Please design the lower of two plates that form the hub of a 12 kg quadcopter. The plates lie 40 mm apart. Datum: hub centre, x and y in the plate.

Four arm clamps stand on the diagonals. Each takes four M3 screws, 58 and 99 mm out and 19.5 mm either side of the diagonal. A socket must reach an M3 nut on each diagonal, 78.5 mm out. At full thrust an arm pulls outward on this plate with 1.2 kN, in plane.

M3 posts also stand at (±24, ±70) for the upper plate, at (±20, ±15) for a power board 6 mm above, and at (-71, ±14) and (-60, 0) for a mast. The board warms and wants air from below. The machine works in dust and dew. We need 200 a year, and every gram costs flight time.

The load lies in the plane of the plate, so a thin, strong sheet does the work. Four screws share 1.2 kN: 300 N each on 3 × 1.9 mm is 53 MPa in bearing, which 7075-T6 carries easily. I cut the plate by laser from 1.9 mm sheet, because an outline with this many holes then needs no tooling. It is tumbled and anodised against dew.

The outline is a 156 mm square with a 52 mm wide lobe on each diagonal, ending 105 mm out. That leaves 4.3 mm of metal beyond the outermost screw holes without a larger square. All outline corners have a 4 mm radius.

All 27 screw holes are 3.4 mm, clearance for M3. A 10 mm hole on each diagonal lets a socket reach the clamp's nut. Three 16 mm holes, at the centre and 28 mm either side along y, let air in under the power board.

The model, in OpenSCAD:

```openscad
// Bottom plate.

$fn = 96;

ARM_ANGLES = [225, 45, 315, 135]; // degrees, anticlockwise from x
M3_CLEAR = 3.4;
PLATE_T = 1.9;
PLATE_SIDE = 156;
PLATE_CORNER = 4;
LOBE_W = 52;
LOBE_OUT = 105;
ROOT_AT = [58, 99];
ROOT_BOLT_AT = 19.5;
ROOT_ACCESS = 10;
ROOT_CROSS_AT = (ROOT_AT[0] + ROOT_AT[1]) / 2;
STANDOFF_X = 24;
STANDOFF_Y = 70;
VENT_HOLES = [[0, 0], [0, 28], [0, -28]]; // under the power board
VENT_HOLE_D = 16;
BOARD_HOLES = [for (x = [-20, 20], y = [-15, 15]) [x, y]];
MAST_SPACERS = [[-71, 14], [-71, -14], [-60, 0]];
eps = 0.01;

function mirrored(x, y) = [for (sx = [1, -1], sy = [1, -1]) [sx * x, sy * y]];

ROOT_BOLTS = [for (s = ROOT_AT, side = [1, -1]) [s, side * ROOT_BOLT_AT]];
STANDOFFS = mirrored(STANDOFF_X, STANDOFF_Y);

module holes(points, d) {
    for (p = points)
        translate(p)
            circle(d = d);
}

// Rounds outer and inner corners alike
module rounded(r) {
    offset(r = r) offset(delta = -r)
        offset(r = -r) offset(delta = r)
            children();
}

module hub_outline() {
    difference() {
        rounded(PLATE_CORNER)
            union() {
                difference() {
                    square(PLATE_SIDE, center = true);
                    // the lobes cover the cut edges
                    for (angle = ARM_ANGLES)
                        rotate(angle)
                            translate([LOBE_OUT - eps, -LOBE_W / 2])
                                square(LOBE_W);
                }
                for (angle = ARM_ANGLES)
                    rotate(angle)
                        translate([LOBE_OUT - LOBE_W, -LOBE_W / 2])
                            square(LOBE_W);
            }
        for (angle = ARM_ANGLES)
            rotate(angle) {
                holes(ROOT_BOLTS, M3_CLEAR);
                holes([[ROOT_CROSS_AT, 0]], ROOT_ACCESS);
            }
        holes(STANDOFFS, M3_CLEAR);
    }
}

linear_extrude(PLATE_T)
    difference() {
        hub_outline();
        holes(BOARD_HOLES, M3_CLEAR);
        holes(MAST_SPACERS, M3_CLEAR);
        holes(VENT_HOLES, VENT_HOLE_D);
    }
```
